The curved left cheek of a small tracked robot's hull needs a cover against rain and slush, down to -15 °C. Measure x left from the centreline, y aft from midway between the axles and z up from the ground. The outside follows an upright arc of radius 520 about x -230, y 0, from (254, -191) forward to (150, -355). Below, it turns inward on a slope from z 312 at x 290 to z 277 at x 200. A belt starts at z 460, a chin ends at z 277, and other panels adjoin both ends. Ribs behind have screw holes 13 from the aft end at z 445 and 326, one in the slope at (230, -195), and one 13 from the front end at z 290. A bracket's M4 bolt passes 20 from the front end at z 442. Five are needed a year; the printer takes 250 mm square, and moulds are ruled out.

The panel keeps weather out and carries little load, so a 3 mm PETG skin is enough, and five a year suit printing. Laid down, the curve would need support. I stand it on its aft end instead. It is then 190 tall and leans no more than 21.5° from upright, so it prints without support. The foot is only a thin strip, so it gets an 8 mm brim.

The wall and the sloping strip below it are one piece. The strip narrows toward the front and runs out where the wall reaches the flat belly, near x 200.

Both ends and the top stop 0.4 short of their seam lines, which leaves room for sealant. The lower edge stays 1 mm above the chin, so that the panel seats on its ribs even if the prints vary. Four 3.3 holes take the panel screws, and a 4.5 hole passes the bracket's bolt.

The part in build123d (millimetres):

```python
"""Left cheek panel.

The hull is built on the brief's axes. The finished panel's origin is then the top of its aft seam line,
at (254, -191, 460) in the brief, with x square out of the hull there, y aft along it and z up.
"""

import math
from functools import cache
from build123d import *

HALF, STERN = 290, 520  # half width; y of the transom
DECK, KNUCKLE, CHINE, BELLY, CHIN = 500, 460, 312, 277, 190  # heights of the creases
BELLY_HALF = 200
BOW_R, BOW_ANGLE = 520, 43  # each side curves in from y = 0 and runs into the round nose
BOW_TOP, BOW_FOOT, FACET_ANGLE = -427, -408, 22  # the flat bow face and the facets beside it
PANEL, SKIN, SEAM = 165, 3, 0.4  # length of a side panel; wall; half of a seam's gap, whose sealant isn't drawn
CHIN_GAP = 1  # under the cheek and bow panels, so that they seat on their ribs and not on the chin
SCREW_IN, SCREW_HIGH, SCREW_LOW, SCREW_BOW = 13, 445, 326, 290  # panel screws: from the seam, and their heights
CLEAR = {2.9: 3.3, 3: 3.4, 4: 4.5, 4.2: 4.5, 5: 5.5, 6: 6.6, 8: 9}
UP = (0, 0, 1)
LEFT = (1, 0, 0)
AFT = (0, 1, 0)
SIDES = {"left": 1, "right": -1}
CUT, KEEP = Mode.SUBTRACT, Mode.INTERSECT


def sin(angle):
    return math.sin(math.radians(angle))


def cos(angle):
    return math.cos(math.radians(angle))


BELT = DECK - KNUCKLE
NOSE_R = BOW_R - (BOW_R - HALF) / cos(BOW_ANGLE)
NOSE_Y = -(BOW_R - NOSE_R) * sin(BOW_ANGLE)
BOW_ARC = BOW_R * math.radians(BOW_ANGLE)
SEAMS = (-STERN, -2 * PANEL, -PANEL, 0, BOW_ARC / 2, BOW_ARC, BOW_ARC + NOSE_R * math.radians(90 - BOW_ANGLE))  # girths
BILGE_ANGLE = math.degrees(math.atan2(CHINE - BELLY, HALF - BELLY_HALF))


def spot(at, way=UP, x_dir=None):
    return Location(Plane(origin=at, x_dir=x_dir, z_dir=way))


def point(place, x=0, y=0, z=0):
    return (place * Pos(x, y, z)).position


def raised(spots, by):
    return [s * Pos(0, 0, by) for s in spots]


def station(girth):
    """On the hull's left outline, so far ahead of y = 0: x points outward and y aft."""
    if girth <= 0:
        return Pos(HALF, -girth)
    if girth <= BOW_ARC:
        return Pos(HALF - BOW_R, 0) * Rot(0, 0, -math.degrees(girth / BOW_R)) * Pos(BOW_R, 0)
    return Pos(0, NOSE_Y) * Rot(0, 0, -BOW_ANGLE - math.degrees((girth - BOW_ARC) / NOSE_R)) * Pos(NOSE_R, 0)


def middle(bay):
    return (SEAMS[bay] + SEAMS[bay + 1]) / 2


def side_spot(girth, z):
    return station(girth) * spot((0, 0, z), LEFT)


def belt_spot(girth, rise=BELT / 2):
    return station(girth) * spot((-rise, 0, KNUCKLE + rise), (1, 0, 1), AFT)


def bilge_z(x, inset=0):
    return BELLY + ((x - BELLY_HALF) * sin(BILGE_ANGLE) + inset) / cos(BILGE_ANGLE)


def bilge_spot(girth):
    at = point(station(girth), -20)
    return spot((at.X, at.Y, bilge_z(at.X)), (sin(BILGE_ANGLE), 0, -cos(BILGE_ANGLE)))


def bow_spot(x, z):
    lean = (BOW_TOP - BOW_FOOT) / (KNUCKLE - BELLY)
    return spot((x, BOW_FOOT + lean * (z - BELLY), z), (0, -1, lean), LEFT)


FACET = Pos(station(BOW_ARC).position) * Rot(0, 0, -FACET_ANGLE)


def seam_screws(girth):
    return [side_spot(girth, SCREW_HIGH), side_spot(girth, SCREW_LOW), belt_spot(girth), bilge_spot(girth)]


PANEL_SCREWS = [s for seam in SEAMS[:5] for d in (-SCREW_IN, SCREW_IN) if seam + d > -STERN for s in seam_screws(seam + d)]
PANEL_SCREWS += [side_spot(BOW_ARC - SCREW_IN, SCREW_BOW), FACET * spot((0, -SCREW_IN, SCREW_BOW), LEFT),
                 bow_spot(SCREW_IN, SCREW_BOW), belt_spot(SEAMS[6] - SCREW_IN - 2)]
BRACKET_BOLTS = [belt_spot(BOW_ARC - 21, 23), belt_spot(BOW_ARC + 23, 23), side_spot(BOW_ARC - 20, SCREW_HIGH - 3)]
SADDLE_SCREWS = [bow_spot(SCREW_IN, SCREW_HIGH), Pos(SCREW_IN, -346, DECK)]


def block(xs, ys, zs, mode=Mode.ADD, at=Location()):
    with Locations(at * Pos(*(sum(span) / 2 for span in (xs, ys, zs)))):
        Box(*(abs(b - a) for a, b in (xs, ys, zs)), mode=mode)


def about(size, centre=0):
    return centre - size / 2, centre + size / 2


def prism(points, span, plane=Plane.XY, radius=0, mode=Mode.ADD):
    with BuildSketch(plane.offset(span[0])) as outline:
        area = sum(a[0] * b[1] - a[1] * b[0] for a, b in zip(points, [*points[1:], points[0]]))
        Polygon(*(points if area > 0 else points[::-1]), align=None)
        if radius:
            fillet(outline.vertices(), radius)
    extrude(outline.sketch, span[1] - span[0], dir=plane.z_dir, mode=mode)


def boss(d, span, spots=(Location(),), mode=Mode.ADD):
    with Locations(*raised(spots, sum(span) / 2)):
        Cylinder(d / 2, span[1] - span[0], mode=mode)


def drill(spots, d, depth):
    if spots:
        boss(d, (-depth, 1), spots, CUT)


def near(part, spots, margin=8):
    """Those spots that fall on this part."""
    box = part.bounding_box(optimal=False)
    return [s for s in spots if all(lo - margin < v < hi + margin for lo, v, hi in zip(box.min, s.position, box.max))]


@cache
def plan(inset):
    """The hull's outline from above, so far inside the sides."""
    half, join = HALF - inset, point(station(BOW_ARC), -inset)
    with BuildSketch() as outline:
        with BuildLine():
            Polyline((half, 0), (half, STERN), (-half, STERN), (-half, 0))
            TangentArc((-half, 0), (-join.X, join.Y), tangent=(0, -1))
            ThreePointArc((-join.X, join.Y), (0, NOSE_Y - NOSE_R + inset), (join.X, join.Y))
            TangentArc((half, 0), (join.X, join.Y), tangent=(0, -1))
        make_face()
    return outline.sketch


def plan_slab(inset, span, mode=Mode.ADD):
    extrude(Pos(0, 0, span[0]) * plan(inset), span[1] - span[0], dir=UP, mode=mode)


def bow_outline(inset):
    back, front = point(FACET, -inset, 60), point(FACET, -inset, -120)
    return [(back.X, back.Y), (-back.X, back.Y), (-front.X, front.Y), (front.X, front.Y)]


@cache
def hull(inset):
    """The hull as one solid, so far inside its skin; panels, ribs and saddles are cut from it."""
    top = DECK - min(inset, 0)
    with BuildPart() as body:
        plan_slab(inset, (BELLY, top))
        rim = [e for e in body.edges().group_by(Axis.Z)[-1] if e.center().Y < STERN - 1]
        chamfer(rim, top - KNUCKLE + inset * math.tan(math.pi / 8))
        prism(bow_outline(inset), (BELLY, KNUCKLE - inset))
        block(about(600), about(600), (-inset, 100), CUT, bow_spot(0, KNUCKLE))
        for side in SIDES.values():
            edge = [(BELLY_HALF, CHIN), (BELLY_HALF, bilge_z(BELLY_HALF, inset)), (HALF + 20, bilge_z(HALF + 20, inset)), (HALF + 20, CHIN)]
            prism([(side * x, z) for x, z in edge], about(3 * STERN), Plane.XZ, mode=CUT)
    return body.part


@cache
def layer(outer, inner):
    with BuildPart() as shell:
        add(hull(outer))
        add(hull(inner), mode=CUT)
    return shell.part


def keep_bay(bay, span):
    """Leaves what lies between two seams."""
    aft, fore = station(SEAMS[bay]) * Pos(0, -SEAM), station(SEAMS[bay + 1]) * Pos(0, SEAM)
    corners = [point(aft, -120), point(aft, 60), point(station(middle(bay)), 60), point(fore, 60), point(fore, -120)]
    prism([(c.X, c.Y) for c in corners], span, mode=KEEP)


@cache
def side_panel(bay):
    with BuildPart() as panel:
        add(layer(0, SKIN))
        keep_bay(bay, (BELLY + (CHIN_GAP if bay > 3 else SEAM), KNUCKLE - SEAM))
        drill(near(panel.part, PANEL_SCREWS + SADDLE_SCREWS), CLEAR[2.9], SKIN + 1)
        drill(near(panel.part, BRACKET_BOLTS), CLEAR[4], SKIN + 1)
    return panel.part


def rehomed(part, home):
    """A part of the hull, brought to its own origin."""
    with BuildPart() as own:
        add(home.inverse() * part)
    return Part(own.part.solids())


part = side_panel(4)
girth = SEAMS[4]

result = rehomed(part, station(girth) * Pos(0, 0, KNUCKLE))
```
